- Carries 400 A to the moving contact of a vacuum switch and slides along its axis: 7 mm up, and 2 mm down as the contacts wear.
- Datum: the shoulder against the contact, which has a socket 12 mm across and 1.5 deep.
- At 24.7 mm: a shield's floor, 0.8 thick with a 30 mm hole, rests on the stem. A bellows cuff of 30 mm bore sits directly above and needs 3 mm of lap.
- A fixed guide has a 17.6 mm bore from 77.3 to 81.3 mm. Below it, down to 53.3, is a 22.3 mm socket with three keys at 120 degrees, 5.88 wide, reaching in to 9.4 mm from the axis. The socket's floor at 77.3 must stop the stem.
- At 110 mm: M10 x 1.5, 10 Nm, 16 mm spanner.
- Wear of 2 mm must show above the guide.
- 820 °C vacuum assembly; 20,000 a year.

Oxygen-free copper carries the current and tolerates the vacuum furnace. The largest diameter is the flange, and every step falls away from it, so the blank can be extruded and upset cold. Turning and milling finish it.

- **Flange:** 35 mm across and 2 thick, with its top at 24.7. It carries the shield; its lower edge has a 1.5 mm radius for the electric field.
- **Seat:** 29.9 across and 3.8 long, for the shield's floor and the cuff.
- **Collar:** 22 across, ending at 70.3, so it meets the guide's floor after 7 mm.
- **Keyways:** 6 wide, which leaves 0.06 a side, or about 0.3 degrees of twist. Their floors lie 8.75 from the axis, just outside the 17.4 mm stem, so they take nothing from it. They run 1 mm past the keys at full travel.
- **End:** thread 18 deep in a 23 mm drilling, and flats 10 long.

A dot 2 mm across just above the guide disappears when the wear is used up.

The model, in OpenSCAD:

```openscad
// Moving stem. Stands on the shoulder that carries the contact.

$fn = 96;
eps = 0.01;

CERAMIC_L = 66;
FIXED_CUP_H = 25;
MOVING_CUP_H = 26;
CUP_T = 1;
DISH_DEPTH = 4.5;
BRAZE_GAP = 0.1;  // on the diameter
STEM_HOLE = 17.5;
STEM_D = STEM_HOLE - BRAZE_GAP;
OVERALL_L = 173;
STEM_CHAMFER = 0.3;
STUD_L = 22;
SEAT_T = 2;
FLATS_AF = 16;  // ISO 272 spanner
FLATS_L = 10;
// ISO 261 M10, for lead and drive rod; 10 Nm at most, held by the flats; the guide's keys catch an overload
TAP_D = 10;
TAP_PITCH = 1.5;
TAP_MOUTH = 11;
TAP_L = 18;
TAP_DRILL_L = 23;
DRILL_POINT = 140;
COLLAR_D = 22;  // carries the keyways, and stops against the guide
KEYWAY_W = 6;
KEYWAY_FLOOR = 8.75;  // measured from the axis
KEYWAY_SPARE = 1;
// the bellows shield and the bellows stand on the flange
FLANGE_D = 35;
FLANGE_T = 2;
FLANGE_R = 1.5;
CUFF_L = 3;  // lap of the bellows' lower cuff on the stem
// a dot at the back, WEAR across, sinks into the guide as the contacts erode
WEAR_DOT_DEPTH = 0.2;
WEAR_DOT_POINT = 0.6;
CONTACT_T = 5;
SOCKET_D = 12;
SOCKET_L = 1.5;
SPIGOT_D = SOCKET_D - BRAZE_GAP;
SPIGOT_L = SOCKET_L - BRAZE_GAP / 2;
SHIELD_T = 0.8;
BELLOWS_BORE = 30;
BELLOWS_L = 47;
CUFF_SEAT_D = BELLOWS_BORE - BRAZE_GAP;
FULL_STROKE = 7;
WEAR = 2;
GUIDE_T = 2.5;
RIB_H = 1.3;
SCREWS = 3;
SCREW_START = 90;
GUIDE_TURN = 60;
SLEEVE_L = 28;
BEARING_L = 4;
RING_T = 4;
Z_FIXED_CUP = STUD_L + SEAT_T;
Z_CERAMIC = Z_FIXED_CUP + FIXED_CUP_H;
Z_MOVING_CUP = Z_CERAMIC + CERAMIC_L;
Z_RING = Z_MOVING_CUP + MOVING_CUP_H - DISH_DEPTH;
Z_GUIDE = Z_RING + RING_T + RIB_H + GUIDE_T;
Z_BELLOWS = Z_RING - CUP_T - BELLOWS_L;
Z_CONTACT = 58;
Z_MOVING_STEM = Z_CONTACT + CONTACT_T;
MOVING_STEM_L = OVERALL_L - Z_MOVING_STEM;
FLANGE_TO = Z_BELLOWS - SHIELD_T - Z_MOVING_STEM;
FLANGE_FROM = FLANGE_TO - FLANGE_T;
COLLAR_FROM = FLANGE_TO + SHIELD_T + CUFF_L;
GUIDE_AT = Z_GUIDE - Z_MOVING_STEM;
COLLAR_TO = GUIDE_AT - BEARING_L - FULL_STROKE;
KEYWAY_FROM = GUIDE_AT - SLEEVE_L - FULL_STROKE - KEYWAY_SPARE;
WEAR_DOT_AT = GUIDE_AT + WEAR / 2;

core = (TAP_D - TAP_PITCH) / 2;
point = core / tan(DRILL_POINT / 2);

module body() {
    rotate_extrude()
        polygon(concat(
            [
                [0, -SPIGOT_L],
                [SPIGOT_D / 2, -SPIGOT_L],
                [SPIGOT_D / 2, 0],
                [STEM_D / 2, 0],
                [STEM_D / 2, FLANGE_FROM]
            ],
            [for (a = [-90 : 3.75 : 0])
                [FLANGE_D / 2 - FLANGE_R + FLANGE_R * cos(a),
                 FLANGE_FROM + FLANGE_R + FLANGE_R * sin(a)]],
            [
                [FLANGE_D / 2, FLANGE_TO],
                [CUFF_SEAT_D / 2, FLANGE_TO],
                [CUFF_SEAT_D / 2, COLLAR_FROM - STEM_CHAMFER],
                [CUFF_SEAT_D / 2 - STEM_CHAMFER, COLLAR_FROM],
                [COLLAR_D / 2, COLLAR_FROM],
                [COLLAR_D / 2, COLLAR_TO - STEM_CHAMFER],
                [COLLAR_D / 2 - STEM_CHAMFER, COLLAR_TO],
                [STEM_D / 2, COLLAR_TO],
                [STEM_D / 2, MOVING_STEM_L - STEM_CHAMFER],
                [STEM_D / 2 - STEM_CHAMFER, MOVING_STEM_L],
                [0, MOVING_STEM_L]
            ]
        ));
}

// Round at the lower end, open at the top of the collar.
module keyways() {
    for (i = [0 : SCREWS - 1])
        rotate(SCREW_START + 180 + GUIDE_TURN + i * 360 / SCREWS)
            translate([KEYWAY_FLOOR, 0, 0])
                rotate([90, 0, 90])
                    linear_extrude(COLLAR_D / 2)
                        hull()
                            for (z = [KEYWAY_FROM, COLLAR_TO + KEYWAY_W])
                                translate([0, z])
                                    circle(d = KEYWAY_W);
}

module flats() {
    for (side = [-1, 1])
        translate([side * (FLATS_AF + STEM_D) / 2, 0, MOVING_STEM_L - FLATS_L])
            linear_extrude(FLATS_L + eps)
                square(STEM_D, center = true);
}

module tapped_hole() {
    translate([0, 0, MOVING_STEM_L])
        rotate_extrude()
            polygon([
                [0, -TAP_DRILL_L - point],
                [core, -TAP_DRILL_L],
                [core, -TAP_L],
                [TAP_D / 2, -TAP_L],
                [TAP_D / 2, -(TAP_MOUTH - TAP_D) / 2],
                [TAP_MOUTH / 2 + eps, eps],
                [0, eps]
            ]);
}

module wear_dot() {
    translate([0, STEM_D / 2, WEAR_DOT_AT])
        rotate([-90, 0, 0])
            rotate_extrude()
                polygon([
                    [0, -WEAR_DOT_DEPTH - WEAR_DOT_POINT],
                    [WEAR / 2, -WEAR_DOT_DEPTH],
                    [WEAR / 2, eps],
                    [0, eps]
                ]);
}

difference() {
    body();
    keyways();
    flats();
    tapped_hole();
    wear_dot();
}
```
